- Holds the bearings of a small pinion shaft in a robot's aluminium wrist, and lets the fitter set that pinion's mesh with its neighbour.
- Inside: two ball bearings, 19 mm outside and 5 mm wide each, side by side.
- Outside: a bore of 24.02 mm in the wrist, centred 0.2 mm to one side of the shaft's line, square to the line between the two gears.
- Adjustment wanted: at least 0.1 mm of centre distance each way, then fixed for good.
- The pinion, 19 mm across, covers the middle of the outer end; a tool must get past it. The neighbour, 43 mm across and 29 mm away between centres, covers the edge on its side.
- The wrist is greased. 2,000 a year.

Because the wrist's bore lies 0.2 mm beside the shaft, a bush with its own bore 0.2 mm off centre puts the shaft in its nominal place. Turning the bush then moves the pinion toward or away from its neighbour, by up to 0.2 mm each way. That changes the play by 2 × 0.2 × tan 20° = 0.15 mm, enough to take up the bores' scatter. No shims or sliding parts are needed.

The outside is 24 mm. The 0.02 mm of play lets it turn, then fills with retaining compound that fixes it. The bore is 18.99 mm, a light press on the bearings, and the 10 mm width takes both.

The wall is 2.3 mm at its thinnest. A slot 4 mm wide and 1.5 mm deep crosses the outer face, square to the throw. In the nominal place it therefore points at the neighbour, which reaches to 29 − 21.5 = 7.5 mm from the shaft's line and hides that end. The far end shows beside the pinion through the whole adjustment, so the tool has one prong, not two.

C45 is hard enough, as nothing runs on it. It is turned from bar and slotted, and the bore is ground off centre.

CAD program (CadQuery, mm):

```python
"""Cross eccentric."""

import cadquery as cq

LEAD_IN = 0.5
SNUG = 0.01
ECCENTRIC = 0.2  # throw of the bushes and pins by which the meshes are set
BUSHES = {"Third": (46, 40, 12), "Second": (38, 32, 10), "Cross": (24, 19, 10)}  # outside, bore, width
BUSH_SLOT = (4, 1.5)


def ring_seat(d):
    """The bore that grips the outer ring of a small bearing."""
    return d - (SNUG if d < 30 else 2 * SNUG)


def bush_blank(name):
    outside, bore, width = BUSHES[name]
    return (
        cq.Workplane("XY")
        .circle(outside / 2)
        .circle((bore - 2 * ECCENTRIC - 0.15) / 2)
        .extrude(width)
        .edges("%CIRCLE")
        .chamfer(LEAD_IN)
    )


name = "Cross"

outside, bore, width = BUSHES[name]
seat = cq.Workplane("XY").center(ECCENTRIC, 0).circle(ring_seat(bore) / 2).extrude(width)
slot = cq.Workplane("XY", origin=(0, 0, width)).rect(BUSH_SLOT[0], 2 * outside).extrude(-BUSH_SLOT[1])
bush = bush_blank(name).cut(seat).cut(slot)

result = bush
```
